- A fixed run-up on the top edge of a window sash: the stay arm slides onto it as the sash closes.
- It stands on a steel plate 16 mm wide and 2 mm thick. Distances are from the sash corner, heights from the plate's outer face.
- The arm needs a track 8 mm up, flat within 0.1 mm, at least 25 mm long and 7 mm wide, with no sharp edges along it.
- Free room: 15 to 55 mm from the corner, and the plate's width.
- The plate has two 3.6 mm holes, at 41 and 47.5 mm, sunk 0.4 mm at 90 degrees on the inner side. Flush rivets lie at 25.5 and 33 mm.
- A moving rivet head passes 0.35 mm behind the plate, so nothing may project there.
- Light contact loads only; damp air. Yearly need: 500,000.

Contact is light and the shape is compact, so this is a zinc die casting with its fastening cast on. Two straight studs go through the plate's holes and are peened into the 0.4 mm countersinks. They finish flush, clear of the rivet head that passes behind.

The body runs from 19.5 to 50.5 mm and is 10 mm wide and 8 mm high. Chamfers of 1 mm leave a top 8 mm wide, flat within 0.07 mm.

A solid block would be thick zinc, slow to cool and wasteful. Both sides are therefore recessed to an I: a 3.6 mm web, a 2.6 mm lip under the arm and a 1.4 mm foot. A 1.2 mm rib closes the end toward the corner. The die parts along the web's middle, and the outer walls have 1 degree of draft each way, those of the recesses 2 degrees. At the other end the web runs on 1.5 mm as a low step.

The part in CadQuery (millimetres):

```python
"""Support block, its studs drawn as peened. They are cast straight, 3.5 mm thick and about 2.2 mm long."""

import cadquery as cq

DRAFT = 1  # degrees, on the outer walls; the recesses have twice that
RIVET_PLAY = 0.1  # of a hole over its rivet before that is set
PLATE_T = 2
FIXING_D = 3.5
FIXING_HOLE = FIXING_D + RIVET_PLAY
BLOCK_X = (19.5, 50.5)
BLOCK_H = 8
BLOCK_W = 10
BLOCK_WEB = 3.6
BLOCK_LIP = 2.6
BLOCK_FOOT = 1.4
BLOCK_RIB = 1.2
BLOCK_EDGE = 1
BLOCK_FILLET = (0.8, 0.4)  # at the corners and the floor of the side recesses
BLOCK_STEP = (1.5, 4.8)  # length and height of the web's end
STUD_X = (41, 47.5)  # peened in the plate's two holes
STUD_SINK = 0.4  # so that the zinc spreads by a quarter only


def peened_shank(end, sink):
    """A shank that fills its hole from the faceplate's outer face to the depth end, and a countersink there."""
    radius = FIXING_HOLE / 2
    return (
        cq.Workplane("XZ")
        .polyline([(0, -end), (radius + sink, -end), (radius, sink - end), (radius, 0), (0, 0)])
        .close()
        .revolve(360, (0, 0), (0, 1))
    )


def block_body():
    """An I of lip, web and foot, closed by a rib at the corner's end."""
    length = BLOCK_X[1] - BLOCK_X[0]
    block = (
        cq.Workplane("XZ", origin=(BLOCK_X[0] + length / 2, 0, BLOCK_H / 2))
        .rect(length, BLOCK_H)
        .extrude(BLOCK_W / 2, both=True, taper=DRAFT)
        .faces("<Y or >Y")
        .edges(">Z")
        .chamfer(BLOCK_EDGE)
    )

    # a recess in each side
    height = BLOCK_H - BLOCK_LIP - BLOCK_FOOT
    profile = cq.Sketch().rect(length, height).vertices().fillet(BLOCK_FILLET[0])
    recess = (
        cq.Workplane(
            "XZ",
            origin=(BLOCK_X[0] + BLOCK_RIB + length / 2, -BLOCK_WEB / 2, BLOCK_FOOT + height / 2),
        )
        .placeSketch(profile)
        .extrude(BLOCK_W / 2, taper=-2 * DRAFT)
        .faces(">Y")
        .edges()
        .fillet(BLOCK_FILLET[1])
    )
    block = block.cut(recess).cut(recess.mirror("XZ"))

    step = (
        cq.Workplane("XZ", origin=(BLOCK_X[1], 0, BLOCK_STEP[1] / 2))
        .rect(2 * BLOCK_STEP[0], BLOCK_STEP[1])
        .extrude(BLOCK_WEB / 2, both=True, taper=DRAFT)
    )
    return block.union(step)


block = block_body()
shank = peened_shank(PLATE_T, STUD_SINK).union(
    cq.Workplane("XY").circle(FIXING_HOLE / 2).extrude(BLOCK_FOOT / 2)
)
for x in STUD_X:
    block = block.union(shank.translate((x, 0, 0)))

result = block
```
